Each of 60,000 groove-mounted switches a year is locked by one screw, turned from above with a small flat screwdriver. It runs, with weak thread lock, in an M2.5 x 0.45 nut of 304 stainless steel that lies between 1.5 and 3.5 mm above the floor of an aluminium groove and is countersunk at its top, at 90° and 3 mm across. Its lower end pushes on that floor and so lifts the nut against the groove's lips, 3.5 ±0.1 mm above it. The groove's outer surface is 4.5 ±0.1 mm above the floor, and nothing may stand out of it. The hole in the switch's case above the nut is 3.2 mm wide. Torque is 0.1 to 0.2 N m, and one turn back must free the switch. Oil mist reaches it.

The screw works as a jack, so its tip must touch before its head does. The shank is 3.75 ±0.05 mm long and the head 0.6 mm high at most, 4.35 mm in all: 0.15 mm below the surface when the tip stands on the floor. The head's underside then lies 0.25 mm above the nut, so all the force goes through the tip. The thread runs out over one pitch, 0.45 mm, under the head; the last 0.2 mm of that lies in the nut's countersink and doesn't jam.

The 0.15 mm is there for the limits: a screw 4.5 mm long, flush in the nominal groove, would stand out by 0.1 mm in one 4.4 mm deep. With the shank 3.7 to 3.8 mm long, the head stays within the groove and, with the lips at their limits, 0.1 to 0.4 mm above the nut. The run-out reaches at most 0.45 - 0.1 = 0.35 mm into the nut and still ends in the countersink, which meets the thread's core, at most 2.14 mm wide, (3 - 2.14) / 2 = 0.43 mm down.

At 0.2 N m the thrust is about 0.2 / (0.2 × 0.0025) = 400 N. The chamfered tip, 1.9 mm across, presses on the aluminium with about 140 MPa.

The head is 3 mm wide, with 0.1 mm a side in its hole, and has a slot 0.5 mm wide and 0.5 mm deep. Only 0.1 mm of head remains under the slot, but the middle stands on the solid shank. 304 resists the oil mist. On a nut of 304 it can gall; the thread lock, still wet when the screw is set, lubricates the thread. Heading in one blow, sawing the slot and rolling the thread suit 60,000 a year.

CAD program (CadQuery, mm):

```python
"""Switch screw. Slotted M2.5 jack screw; the head's underside lies on z = 0."""

import cadquery as cq

LEAD_IN = 0.3
GROOVE_DEPTH = 4.5
SCREW_HEAD_D, SCREW_SLOT = 3, 0.5
SCREW_HEAD, SCREW_SLOT_DEPTH = 0.6, 0.5
SCREW_THREAD = 2.5
SCREW_SINK = 0.15  # head below the groove's outer surface; the limits of groove and shank can take it all
SCREW_LENGTH = GROOVE_DEPTH - SCREW_SINK - SCREW_HEAD  # within 0.05; its tip bears on the groove's floor


shank, head = SCREW_THREAD / 2, SCREW_HEAD_D / 2
screw = (
    cq.Workplane("XZ")
    .moveTo(0, -SCREW_LENGTH)
    .lineTo(shank - LEAD_IN, -SCREW_LENGTH)
    .lineTo(shank, LEAD_IN - SCREW_LENGTH)
    .lineTo(shank, 0)
    .lineTo(head, 0)
    .lineTo(head, SCREW_HEAD - LEAD_IN)
    .tangentArcPoint((head - LEAD_IN, SCREW_HEAD), relative=False)
    .lineTo(0, SCREW_HEAD)
    .close()
    .revolve(360, (0, 0, 0), (0, 1, 0))
)
slot = (
    cq.Workplane("XY", origin=(0, 0, SCREW_HEAD - SCREW_SLOT_DEPTH))
    .box(SCREW_HEAD_D + 1, SCREW_SLOT, SCREW_HEAD, centered=(True, True, False))
)

result = screw.cut(slot)
```
